Each instrument has ten of these small connectors, and we build 400 instruments, so 4,000 a year. Four of the ten join an outside harness to soft hoses inside; six are spare. Lengths run along its axis from the outer face of the plate that holds it.

- Plate: 11 mm thick, with a 5.0 mm hole countersunk to 6 mm. The sleeve goes in from outside and must then stay put. Its neighbours sit 8.39 mm away, centre to centre.
- Harness: a spigot with a seal enters from outside. It needs a socket 5.4 mm wide at the bottom and 5.6 at the mouth, 6.8 mm deep, ending 8 mm out from the plate. It pushes or pulls with up to 5 N.
- Hose: silicone, 1.6 mm bore, 3.2 outside, pushed on behind the plate.

Water, detergent, dilute bleach and cell waste pass through at less than 1 bar, at 15 to 30 °C.

At 4,000 a year a mould pays, and polypropylene suits both the bleach and a snap fit.

The 5.1 mm shank grips in the 5.0 mm hole. A 5.4 mm ring is squeezed through and springs out 0.2 mm behind the plate, to hold the sleeve when the harness is pulled off. A cone ahead of the ring leads it in. Pushing loads the head, which rests on the plate. The head is 8 mm across at most, leaving 0.39 mm to the next one, with walls of 1.2 mm round the socket.

At the rear a barb with a 2.08 mm crest stretches the 1.6 mm hose by 30%. Its bore narrows to 0.8 mm, because a wider one would thin the wall, already about 0.45 mm.

All bores widen toward the mouth, so one core draws out of them. The shank has no draft, since taper would loosen its grip. It lies between head and ring, so slides form it, together with ring and barb.

CAD program (build123d, mm):

```python
"""Coupler sleeve. Moulded: head and bores have draft, the seat that grips has none.

The plate is the coupler's body: its outer face lies at z = 3, its rear at z = -8, and the socket opens toward +z.
"""

from build123d import *

BARB, CREST, BARB_BORE = 6, 3.5, 0.8
COUPLER_T = 8
BOSS = 3


def barb(z, way=1):
    """Tail for a hose of 1.6 bore, from its root to its mouth."""
    return [(r, z + way * h) for r, h in [(0.9, 0), (0.9, CREST), (1.04, CREST), (0.8, BARB), (BARB_BORE / 2, BARB)]]


SLEEVE_ROOT, SLEEVE_RING = -COUPLER_T - 2.5, -COUPLER_T - 0.2  # a ring springs out behind the coupler's body
SLEEVE = [(4, 11), (3.9, BOSS), (2.55, BOSS), (2.55, SLEEVE_RING), (2.7, SLEEVE_RING), (2.7, SLEEVE_RING - 0.5), (2.2, SLEEVE_ROOT), *barb(SLEEVE_ROOT, -1)]
profile = SLEEVE + [(0.47, SLEEVE_ROOT + 1), (1.45, SLEEVE_ROOT + 1.5), (1.6, 4.2), (2.7, 4.2), (2.8, SLEEVE[0][1])]

with BuildPart() as part:
    with BuildSketch(Plane.XZ):
        Polygon(profile, align=None)
    revolve(axis=Axis.Z)

result = part.part
```
